- Flexible sleeve section round the horizontal tube of a hot cell manipulator. It keeps cell air away from the ropes and bearings inside.
- Datum: the cell-side face of the wall collar. Distances run along the tube into the cell.
- Wall end: closes on a seal ring of 130 mm diameter, which stands out from 0 to 24 mm.
- Inside: a 100 mm tube, with a 120 mm collar on it from 265 to 293 mm.
- Far end: lies on that collar and must slide along it as the arm swings. The next sleeve section, with a 121.65 mm bore, is glued over it from 280 to 284 mm, which seals the joint.
- Ring and tube turn together through ±45°.
- Gamma radiation, wash-down, slight underpressure in the cell.
- 40 a year. Our rubber press takes 500 mm.

Both ends turn together, so this section sees no twist. It has to seal at the wall, slide at the other end and give a little length between. I press it in silicone over a core, with a 0.6 mm wall.

The mouth is a plain neck 12 mm long with a 130 mm bore, room enough for a narrow band on the seal ring. Sixteen pleats follow in 258 mm. Their crests are 141 mm across and the roots 127 mm, so the roots clear the 120 mm collar by about 3 mm all round.

The tail is bored 0.4 mm over the collar, so it slides. It runs on to 330 mm, and if the sleeve is drawn 37 mm toward the wall, the collar is still covered. The whole piece is 320 mm long and fits the press. To free the core, the mouth stretches by about 8% over the crests.

The part in FreeCAD (millimetres):

```python
"""Wall bellows. z = 0 is the edge of the mouth, 10 mm into the cell from the brief's datum, and z runs on into the cell."""

import FreeCAD as App
import Part
from FreeCAD import Vector

SLAVE_OUT = 580  # wall to shoulder
PRESS = 0.03
COLLAR_L = 100
SHAFT_SEAL = (130, 160, 12)  # DIN 3760
SEAL_RING_PROUD = 24
TUBE_COLLAR_D = 120
BOOT_WALL = 0.6
BOOT_PLAY = 0.4
BOOT_TAIL_BORE = TUBE_COLLAR_D + BOOT_PLAY
BOOT_R = 70.5
BOOT_RIB = 7
BOOT_CROWN = 2
BOOT_PITCH = 16
NECK_L = 12
BOOT_RING_Y = 200
BOOT_TAIL = 50
BOOT_MOUTH_Y = SLAVE_OUT - COLLAR_L - SEAL_RING_PROUD + NECK_L + 2


def ribs(count, depth):
    """(share of the length, drop below the crown) for the creases of each pleat: three in a fine one, six in a deep one."""
    fine, deep = ((0.2, 0), (0.5, depth), (0.8, 0)), ((0.06, depth), (0.17, BOOT_CROWN), (0.38, 0), (0.62, 0), (0.83, BOOT_CROWN), (0.94, depth))
    fold = deep if depth > 2 * BOOT_CROWN else fine
    return [((k + share) / count, drop) for k in range(count) for share, drop in fold]


def neck(z, start, end, seat_d):
    return [Vector((seat_d - PRESS) / 2 + BOOT_WALL, 0, z + h) for h in (start, end)]


def wall_bellows_rings():
    """The rings of the outside, each as its point (radius, 0, height) in the XZ plane."""
    ribbed = BOOT_MOUTH_Y - BOOT_RING_Y - NECK_L
    folds = [Vector(BOOT_R - drop, 0, NECK_L + u * ribbed) for u, drop in ribs(round(ribbed / BOOT_PITCH), BOOT_RIB)[1:-1]]
    return neck(0, 0, NECK_L, SHAFT_SEAL[0]) + folds + neck(NECK_L + ribbed, -1, BOOT_TAIL, BOOT_TAIL_BORE)


def lining(rings):
    """The rings of the inside, one wall from those of the outside."""
    normals = [(b - a).normalize().cross(Vector(0, 1, 0)) for a, b in zip(rings, rings[1:])]
    return [p + (m + n) * (BOOT_WALL / (1 + m.dot(n))) for p, m, n in zip(rings, normals[:1] + normals, normals + normals[-1:])]


rings = wall_bellows_rings()

profile = Part.Face(Part.makePolygon(rings + lining(rings)[::-1] + rings[:1]))
hose = profile.revolve(Vector(0, 0, 0), Vector(0, 0, 1), 360)

result = hose
Part.show(result)
```
